- Job: side wall of a tracked robot's watertight hull, carrying one track's running gear. 120 a year.
- Datum: y runs rearward from near mid-hull, z up from the ground; all in mm.
- A 4 mm floor sheet with 8 mm outside bends meets the inner face along (-508, 316), (-508, 202), (-462, 102), (572, 102), (572, 316). A flat rim lies on top at z 316.
- Six shafts, with 23 mm roots bevelled 6 mm at the inboard end: (-232, 174), (-36, 179), (157, 179), (325, 187), (170, 292), (-250, 292).
- Four damper studs, with 20 mm spigots and 32 mm collars against the outer face: (-330, 294), (-112, 294), (59, 294), (252, 296). Each takes up to 9 kN, 51 mm outboard.
- A 25 mm axle passes through at (-416, 122) into a block behind.
- Drive housing at (478, 205): 79.9 mm spigot, four M10 screws on a 104 mm circle, at 45 degrees. Outside the screws, a 124 x 3 mm O-ring in its flange seals on the wall's outer face; the screw heads have seals of their own.
- The hull wades 400 mm deep.

Every interface lies in one plane, so the wall is a flat laser-cut plate. Its steel is S700MC, which is low in carbon and welds to floor and rim without preheating.

It is 8 mm thick. A shaft's 6 mm bevel then leaves a 2 mm land behind the groove weld, which can be made from inside the hull. The plate also has to take 9,000 × 0.051 = 459 N m from a damper stud. At the edge of the stud's 32 mm collar the moment bends it to 3 × 459,000 / (π × 16 × 8²) = 428 MPa. Plain S235 yields at 235 MPa and would give way, so the wall is cut from S700MC, which yields at 700 MPa. Welding softens this steel, so the studs are welded in with little heat: even with a fifth of the yield lost beside the weld, the 560 MPa left there are more than the 428.

The holes for shafts and studs are 0.2 mm over size, so the parts drop into place for welding. The front axle's hole has 0.5 mm, because the block behind locates that axle and not the wall. The drive housing needs a true seat, so its 80 mm hole is finished by machining and leaves the spigot 0.1 mm on diameter. Its screws have 11 mm holes.

The lower three corners have 8 mm radii, which follow the floor sheet's bends and leave an even seam for a watertight weld.

The model, in CadQuery:

```python
"""Tub side, drawn flat: x here is the brief's y, y is the brief's z, and the thickness runs along z."""

import cadquery as cq

CLEAR = {3: 3.4, 4: 4.5, 5: 5.5, 6: 6.6, 8: 9, 10: 11, 12: 12.5, 16: 16.5}  # clearance holes
TUB_SIDE = 8  # S700MC: a damper stud bends the plate to 428 MPa
TUB_FRONT, TUB_REAR, TUB_BOTTOM, TUB_TOP = -508, 572, 102, 316
KNEE_Z, CHIN_Y = 202, -462
TUB_PROFILE = [(TUB_FRONT, TUB_TOP), (TUB_FRONT, KNEE_Z), (CHIN_Y, TUB_BOTTOM), (TUB_REAR, TUB_BOTTOM), (TUB_REAR, TUB_TOP)]
LUG_TOP = 24
WHEEL_D = 106
WHEEL_Z = LUG_TOP + WHEEL_D / 2
ROAD_WHEELS = [(-416, 122), *((y, WHEEL_Z) for y in (-307, -174, -28, 110, 303))]
SPROCKET = (478, 205)
PIVOT_D = 25
SHAFT_ROOT = 23
BOGIE_PIN = (-101, 110)
EAR_Z = 150
ARMS = [  # piece, pivot, far end, y of the damper, its sag under the robot's weight, the degrees that the arm rises to its bump stop, and its spring
    ("Front arm", ROAD_WHEELS[0], ROAD_WHEELS[1], -330, 6, 15, "Damper spring"),  # 30 of lift at the wheel
    ("Bogie arm", (-232, 174), BOGIE_PIN, -112, 6, 9, "Damper spring"),  # 21 at the pin, and up to 36 at a wheel
    ("Rear arm", (-36, 179), ROAD_WHEELS[4], 59, 6, 13, "Damper spring"),  # 35 at the wheel
    ("Rear arm", (157, 179), ROAD_WHEELS[5], 252, 4, 13, "Recoil spring"),
]
CROSS_SHAFTS = [arm[1] for arm in ARMS[1:]] + [(325, 187), (170, 292), (-250, 292)]
DAMPER_LONG = 150
STUD_SPIGOT = 20
UPPER_STUDS = [(damper_y, EAR_Z + DAMPER_LONG - sag) for *_, damper_y, sag, _, _ in ARMS]
AXLE_SPIGOT = 80
AXLE_PCD = 104


side = (
    cq.Workplane("XY")
    .polyline(TUB_PROFILE)
    .close()
    .extrude(TUB_SIDE)
    .edges("|Z and (not >Y)")
    .fillet(8)
)

result = (
    side.faces(">Z")
    .workplane(origin=(0, 0, 0))
    .pushPoints([ROAD_WHEELS[0]])
    .hole(PIVOT_D + 0.5)
    .pushPoints(CROSS_SHAFTS)
    .hole(SHAFT_ROOT + 0.2)
    .pushPoints(UPPER_STUDS)
    .hole(STUD_SPIGOT + 0.2)
    .pushPoints([SPROCKET])
    .hole(AXLE_SPIGOT)
    .center(*SPROCKET)
    .polarArray(AXLE_PCD / 2, 45, 360, 4)
    .hole(CLEAR[10])
)
```
